Four long screws hold a servo motor together: front flange, aluminium body and rear housing. We need 20,000 a year.

All stations count from the flange's mounting face. The head sits at 4, in a counterbore 6.2 across, and must stay below the face, because the machine bolts up against it. From there the way is a 3.4 hole to 12, then a 3.6 port to 120. The rear housing, also aluminium, is tapped M3 from 120 to 130, with the drill ending at 131.

Each screw should pull with about 1.2 kN when cold. The motor warms by up to 70 K, and the aluminium then grows more than steel. The screw is tightened from the front with a hex key.

M3 cap screws are not stocked at this length, so this one is headed from wire in 23MnB4, thread-rolled, hardened to class 10.9 and zinc plated.

- Length: 125 under the head reaches station 129. That is 9 mm of thread in aluminium, three diameters, with 1 mm left before the tapped thread ends.
- Head: 5.5 across and 3 high, so it lies 1 mm below the mounting face. Its hex is 2.5.
- Thread: 14 long, so it starts 5 mm before the housing and cannot run out in the joint.
- Shank: 2.7, the wire size from which the thread is rolled up.

A torque of 0.7 Nm gives 0.7 / (0.2 x 0.003) = 1,170 N, or 232 MPa in the thread's 5.03 mm². A 70 K rise stretches it by up to 0.09 more, about 180 MPa there. The sum is well under the 900 MPa or so at which this class yields.

CAD program (build123d, mm):

```python
"""Tie screw. An M3 cap screw of class 10.9, longer than any that is stocked; tightened to 0.7 Nm.

z = 0 is under the head, at station 4, and z rises toward the motor's front: station = 4 - z.
"""

from build123d import *

TIE_LENGTH = 125                # through the body into the rear housing
TIE_THREAD, TIE_WIRE = 14, 2.7  # the thread is rolled up from the wire
SCREW_HEADS = {3: (5.5, 2.5, 1.7)}   # ISO 4762: head, key, socket depth


def half_section(points, rounded=(), radius=1):
    """A sketch of (radius, z) points to revolve about Z; the points listed in rounded are filleted."""
    with BuildSketch(Plane.XZ) as section:
        with BuildLine():
            Polyline(*points, close=True)
        make_face()
        if rounded:
            fillet([v for v in section.vertices() if any(abs(v.X - points[i][0]) + abs(v.Y - points[i][1]) < 1e-6 for i in rounded)], radius)
    return section.sketch


def screw_head_line(d):
    head, c = SCREW_HEADS[d][0], d / 10
    return [(head / 2, 0), (head / 2, d - c), (head / 2 - c, d), (0, d)]


def socket_screw(d, shank):
    _, key, depth = SCREW_HEADS[d]
    with BuildPart() as screw:
        revolve(half_section([*shank, *screw_head_line(d)]), Axis.Z)
        with BuildSketch(Plane.XY.offset(d)):
            RegularPolygon(key / 2, 6, major_radius=False)
        extrude(amount=-depth, mode=Mode.SUBTRACT)
    return screw.part


run_out = TIE_THREAD - TIE_LENGTH

result = socket_screw(3, [(0, -TIE_LENGTH), (1.5, -TIE_LENGTH), (1.5, run_out), (TIE_WIRE / 2, run_out), (TIE_WIRE / 2, 0)])
```
